This conductor feeds the neutral blades of both sockets in a wall outlet, 15 A in all. With the body's centre as datum and Z from its back (mm), blades of 1.5 x 6.35 enter at X -6.35, Y 25.4 and -17.3, down to Z 19.7, in insulating wells 9.1 long and 6.5 wide, 5.7 wide below Z 20.8, with floors at Z 18.8; a channel from X -8 to -9.6 with its floor at Z 20.8 joins them. Between the wells a window at X -3 to -9.15, Y -6.05 to 0.95 leads through that floor. A silver contact with a 2.5 shank must sit at X -5.9, Y -1.9, facing backwards from Z 18.8, and stay 2.5 clear of a 3.2 pin at X 0, Y 2.1. A departing plug pulls 33.5 N towards the face, held by fixed fingers that end at Z 24.6, X -7.8 to -9.1, 3.4 to 4.4 either side of each blade's centre; 2,000,000 are needed a year.

One strip has to be conductor, spring and contact carrier, so I stamp it from 0.6 mm brass C260 in hard temper (H04), with no joint between blade and contact. Spring temper would risk cracks at the folds, whose inside radius is only 0.6 mm. All folds run along the bar, so the strip's rolling direction must lie across it.

The backbone is a bar on edge, 3.0 mm high. Its 1.8 mm² carries 15 A at 8.3 A/mm², and it fits the channel at X -8.75. Each jaw is a U folded from the bar, with its outer leaf in the bar's own plane. The leaves close to 0.7 mm, so a 1.5 mm blade spreads them by 0.8, and their tips flare to let it in. That bends the U to about 320 MPa, under the hard strip's yield of some 430 MPa. The jaw is 6.4 mm wide, to match the blade.

The bar runs at least 1.2 mm past each side of a jaw, and its top edge lies at Z 24.6. There the fingers hold it when a plug is pulled.

Between the sockets a foot 6.7 mm wide bends down and inward, with a 2.6 mm hole for the contact. One corner is cut off, which leaves 2.9 mm to the pin instead of 1.9.

CAD program (FreeCAD, mm):

```python
"""Neutral rail."""

from math import cos, tan

import FreeCAD as App
import Part
from FreeCAD import Vector

SOCKETS_Y = (25.4, -17.3)
SLOT_X = 6.35
WELL_Z = 18.8
BAND_Y = 2.1
ARM_T = 0.3
ARM_X = 5.9
ARM_W = 5.4
ARM_Z = 15.5
TIP_H = 1.5
TIP_HOLE = 2.6
FACE_TIP_Y = BAND_Y - 4
FIXED_Z = ARM_Z + ARM_T + 2 * TIP_H  # underside of the pieces that carry the fixed tips
RAIL_T, RAIL_X, RAIL_Z, RAIL_TOP, JAW_W, RAIL_END = 0.6, 8.75, 21.6, 24.6, 6.4, 4.4
FOOT_Y = (FACE_TIP_Y - 4, FACE_TIP_Y + ARM_W / 2)  # the rail's foot


def bent(path, t, r, y):
    """The section at y of a strip, t thick, whose middle follows path (x, z) with an inside radius r."""
    points = [Vector(x, y, z) for x, z in path]
    ways = [(b - a).normalize() for a, b in zip(points, points[1:])]

    # ends of the straight stretches and middles of the bends, with their directions
    middle = [(points[0], ways[0])]
    for point, a, b in zip(points[1:], ways, ways[1:]):
        half = a.getAngle(b) / 2
        back = (r + t / 2) * tan(half)
        inward = (r + t / 2) * (1 / cos(half) - 1)
        middle += [
            (point - a * back, a),
            (point + (b - a).normalize() * inward, (a + b).normalize()),
            (point + b * back, b),
        ]
    middle.append((points[-1], ways[-1]))

    left = [p + Vector(-w.z, 0, w.x) * (t / 2) for p, w in middle]
    right = [p - Vector(-w.z, 0, w.x) * (t / 2) for p, w in middle][::-1]

    edges = []
    for side, other in ((left, right), (right, left)):
        for i in range(0, len(side) - 1, 3):
            edges.append(Part.LineSegment(side[i], side[i + 1]).toShape())
            if i + 3 < len(side):
                edges.append(Part.Arc(side[i + 1], side[i + 2], side[i + 3]).toShape())
        edges.append(Part.LineSegment(side[-1], other[0]).toShape())
    return Part.Face(Part.Wire(edges))


def make_hot_rail():
    """A bar on edge with two jaws, which close to 0.7 on the 1.5 blade, and a foot for the fixed tip"""
    leaf = [(RAIL_X - SLOT_X, WELL_Z + RAIL_T / 2), (RAIL_X - SLOT_X, RAIL_TOP + 0.6), (0.4, 27.6), (1.3, 28.7)]
    jaw = [(SLOT_X - x, z) for x, z in leaf[::-1]] + [(SLOT_X + x, z) for x, z in leaf]
    foot = [(RAIL_X, RAIL_TOP), (RAIL_X, FIXED_Z + RAIL_T / 2), (ARM_X - ARM_W / 2, FIXED_Z + RAIL_T / 2)]

    rail = Part.makeBox(
        RAIL_T,
        SOCKETS_Y[0] - SOCKETS_Y[1] + 2 * RAIL_END,
        RAIL_TOP - RAIL_Z,
        Vector(RAIL_X - RAIL_T / 2, SOCKETS_Y[1] - RAIL_END, RAIL_Z),
    )
    for y in SOCKETS_Y:
        rail = rail.fuse(bent(jaw, RAIL_T, RAIL_T, y - JAW_W / 2).extrude(Vector(0, JAW_W, 0)))
    rail = rail.fuse(bent(foot, RAIL_T, RAIL_T, FOOT_Y[0]).extrude(Vector(0, FOOT_Y[1] - FOOT_Y[0], 0)))

    x, y = ARM_X - ARM_W / 2, FOOT_Y[1]
    triangle = Part.makePolygon([
        Vector(x, y - 1.8, FIXED_Z),
        Vector(x + 1.8, y, FIXED_Z),
        Vector(x, y, FIXED_Z),
        Vector(x, y - 1.8, FIXED_Z),
    ])
    corner = Part.Face(triangle).extrude(Vector(0, 0, RAIL_T))
    rail = rail.cut(corner)  # keeps its distance from the pin
    rail = rail.cut(Part.makeCylinder(TIP_HOLE / 2, RAIL_T, Vector(ARM_X, FACE_TIP_Y, FIXED_Z)))
    return rail.removeSplitter()


result = make_hot_rail().mirror(Vector(0, 0, 0), Vector(1, 0, 0))
Part.show(result)
```
